Design the guide for a coffee press plunger. It has three jobs: guide a polished steel rod of 4.5 mm, hold the 88 g plunger up unaided, and keep a two-layer lid together without rattle or relative turning.

Heights are from the lid's underside.
- Top layer: a steel cap, flat to 7 mm radius at height 14 mm, with an 8 mm hole.
- Lower layer: a plastic lid whose bore narrows from 8.4 mm at the top to 8 mm. It ends in a downward-facing ledge at −2.6 mm; below that there is 9.4 mm of room. Its centre gives about 0.4 mm under 5 N.
- Both have a keyway 2.3 mm wide, reaching at least 5.35 mm from the axis. The plastic's goes down to 9.3 mm.
- Stay between −7 and 20 mm.

The plunger's knob lands on top with up to 100 N, on a ring of 5.2 to 8 mm diameter. Steam at 97 °C for minutes at a time. It goes in from above, before the rod. Yearly need: 100,000.

Acetal slides well on steel and springs back, so one moulding can guide the rod and keep the lid together. To hold the plunger up for good, it needs the help of a steel ring. It bears 97 °C for minutes but only about 90 °C for good, so its life in steam needs a test.

A slit 14 mm long makes two fingers. Barbs 8.7 mm across hook 0.35 mm a side under the ledge, and the rod then keeps them from closing. From barb to collar is 16.2 mm against 16.6 mm of lid, so the lid's centre is drawn up 0.4 mm and takes out the rattle.

Pads at the finger tips stand 4.0 mm apart, so the rod spreads each by 0.25 mm. At an estimated 3.8 N a finger, the acetal's own drag is 2 × 3.8 × 0.2 = 1.5 N, above the plunger's 0.86 N, but only new and cold. Acetal kept bent loses about half its push in weeks, and at 97 °C it has about a third of its stiffness: this drag falls to 0.75 N and 0.5 N, and by itself would let the plunger sink. So the finger tips have a groove at −5.4 mm, 0.5 mm wide and 6.4 mm across its floor, for an open ring of 0.45 mm stainless spring wire, 6.4 mm inside, clipped on from below before the rod goes in. The ring is a part of its own, which the model still lacks. The rod opens the ring by 0.5 mm, so it presses each finger with about 3 N and adds 2 × 3 × 0.2 = 1.2 N of drag, hot or cold: enough for the plunger's 0.86 N without the acetal's share. Above the slit the bore is 0.26 to 0.4 mm wider than the rod, and only guides. The 13 mm collar spreads the knob's push on the cap. A 2 mm key stops turning.

The model, in CadQuery:

```python
"""Guide bush."""

import cadquery as cq

ROD_D = 4.5
LID_D = 102
CAP_H = 14
BOSS_H = 6
LEDGE = 2.6
BUSH_D = 7.3
BARB_D = 8.7
SLIT_W = 1.6
SLEEVE_D, SLIT_L = 7.8, 14  # under the collar; the length of the fingers
BARB_W, BARB_LAND = 4.5, 0.6  # barbs and collar hold liner and cap together; the rod keeps the barbs from closing
PINCH = 0.4  # the collar is drawn so far into the cap: the liner's roof gives, and holds the cap on its rim with 5 N
KEY_W = 2
KEY_R = 5.2
KEY_H = 3.5
BUTTON_D, BUTTON_H, BUTTON_EDGE = 13, 3, 1.5  # collar on the cap
BUTTON_Z = CAP_H - PINCH
GUIDE_TOP, GUIDE_FOOT = 4.9, 4.53
PAD_R, PAD_H = 2.5, 1.2  # a pad on each finger, flatter than the rod, so that it bears at its middle and not on the slit's edges
PAD_GAP = ROD_D - 0.5  # drawn free: new and cold, each finger by itself presses on the rod with 3.8 N, for 1.5 N of drag
GROOVE_D, GROOVE_W, GROOVE_Z = 6.4, 0.5, -5.4  # for an open ring of 0.45 spring wire, which adds 3 N a finger, hot or cold


def bush_bore():
    """Round, and wider than the rod, but for a hollow pad with a lead-in at the tip of each finger."""
    top = BUTTON_Z + BUTTON_H
    pad = (
        cq.Workplane("XZ")
        .polyline([(0, -BOSS_H), (PAD_R, -BOSS_H), (PAD_R, PAD_H - BOSS_H), (BUTTON_D, top), (0, top)])
        .close()
        .revolve(360, (0, 0, 0), (0, 1, 0))
    )
    bore = (
        cq.Workplane("XZ")
        .polyline([(0, -BOSS_H), (GUIDE_FOOT / 2, -BOSS_H), (GUIDE_TOP / 2, top), (0, top)])
        .close()
        .revolve(360, (0, 0, 0), (0, 1, 0))
    )
    for side in (-1, 1):
        bore = bore.intersect(pad.translate((0, side * (PAD_R - PAD_GAP / 2), 0)))
    return bore


land, top = -LEDGE - BARB_LAND, BUTTON_Z + BUTTON_H

# the barbs, with their lead-in
barbs = (
    cq.Workplane("XZ")
    .polyline([(0, -BOSS_H), (BUSH_D / 2 - 0.2, -BOSS_H), (BARB_D / 2, land), (BARB_D / 2, -LEDGE), (0, -LEDGE)])
    .close()
    .revolve(360, (0, 0, 0), (0, 1, 0))
    .intersect(cq.Workplane("XY").box(BARB_W, LID_D, LID_D))
)

# sleeve and collar
sleeve = (
    cq.Workplane("XZ")
    .moveTo(0, -BOSS_H)
    .lineTo(BUSH_D / 2 - 0.4, -BOSS_H)
    .lineTo(BUSH_D / 2, land)
    .lineTo(SLEEVE_D / 2, BUTTON_Z)
    .lineTo(BUTTON_D / 2, BUTTON_Z)
    .lineTo(BUTTON_D / 2, top - BUTTON_EDGE)
    .tangentArcPoint((BUTTON_D / 2 - BUTTON_EDGE, top), relative=False)
    .lineTo(0, top)
    .close()
    .revolve(360, (0, 0, 0), (0, 1, 0))
)

# the key
key = (
    cq.Workplane("XY", origin=(0, 0, BUTTON_Z))
    .center(0, KEY_R / 2)
    .slot2D(KEY_R, KEY_W, 90)
    .extrude(-KEY_H)
)

slit = (
    cq.Workplane("YZ", origin=(0, 0, -BOSS_H))
    .slot2D(2 * SLIT_L, SLIT_W, 90)
    .extrude(BUSH_D, both=True)
)

# the groove for the spring ring, round the finger tips
groove = (
    cq.Workplane("XY", origin=(0, 0, GROOVE_Z - GROOVE_W / 2))
    .circle(BARB_D / 2)
    .circle(GROOVE_D / 2)
    .extrude(GROOVE_W)
)

result = barbs.union(sleeve).union(key).cut(bush_bore()).cut(slit).cut(groove)
```
